Behind each service door of a sweeper, an upright piece carries the door's hinges and joins the chassis. Positions are (y outward from the machine's middle, z above ground), in mm.

1. Inboard it meets a side plate at y 327; above, a deck whose underside is z 429 and whose edge is y 430.
2. Two lift-off hinges have 10 mm barrels with their axis at y 456, 5 ahead of this piece's front face. Their fixed halves reach from z 127 to 147 and from 285 to 305. The halves above them, 20 high, turn with the door.
3. The body's shell has its inner face at y 454, and its lower edge at z 103. Up to z 343 it begins 1 behind this piece; above that it passes outside it.
4. A cable bundle passes at (412, 382) in a grommet for a 30 mm hole.
5. The door weighs 1 kg; somebody may lean on its free edge, 355 from the hinges, with 100 N.
6. Yearly need: 600, for wet outdoor use.

Leaning on the open door gives 100 N × 355 / 158 = 225 N at each hinge. With the door standing out, this force lies in the plane of a sheet set across the machine, where it is stiffest. At other angles it bends the sheet, at worst with all 225 N, 129 from the side plate: 225 × 129 = 29 000 N mm. Spread over about 100 of the sheet's height, whose section modulus is 100 × 3.04² / 6 = 154 mm³, that makes 188 N/mm², below the 235 of S235. So a flat blank of 3.04 mm S235 is enough, welded to side plate and deck, and painted with them against rust.

The outer edge runs at y 452, which leaves 2 mm to the shell. Only beside the fixed hinge halves do two tabs reach out to y 457.5, past the barrels' axis, so that each barrel has steel to be welded to. Next to the turning halves the edge stays back, so that they turn freely. For this, each tab's upper slope ends 1 below the joint. If it ended 5 above, the sheet would touch the lowest 0.6 of each turning half, and paint would make it rub. The slope still leaves each fixed half 14.6 of its 20 to be welded along.

The upper corner is cut off toward y 428, so that it ends under the deck. The lower edge is at z 105, hidden by the shell.

The 30 mm hole takes the grommet. Left and right are the same blank, turned over.

The part in FreeCAD (millimetres):

```python
"""Door post, drawn flat: x is the brief's y, and y is its height z above ground."""

import FreeCAD as App
import Part
from FreeCAD import Vector

SHEET = 3.04
PLATE = 4.76
BODY_HALF = 458

DECK_TOP, DECK_HALF, SIDE_IN = 432, 430, 322
DECK_UNDER, SIDE_OUT = DECK_TOP - SHEET, SIDE_IN + PLATE
HINGE = (929, 456)
HINGE_ZS = (147, 305)
HINGE_HALF = 20
PORT_D = 30
POST_PORT = (412, 382)

edge, tab = BODY_HALF - 6, HINGE[1] + 1.5
# Each tab ends below its hinge's joint, clear of the half that turns.
tabs = [p for z in HINGE_ZS for p in ((edge, z - HINGE_HALF - 6), (tab, z - HINGE_HALF), (tab, z - 7), (edge, z - 1))]

points = [(SIDE_OUT, 105), (edge, 105), *tabs, (edge, 400), (DECK_HALF - 2, DECK_UNDER), (SIDE_OUT, DECK_UNDER)]
outline = Part.makePolygon([Vector(x, y, 0) for x, y in points + points[:1]])
post = Part.Face(outline).extrude(Vector(0, 0, SHEET))
port = Part.makeCylinder(PORT_D / 2, SHEET + 2, Vector(*POST_PORT, -1))

result = post.cut(port)
Part.show(result)
```
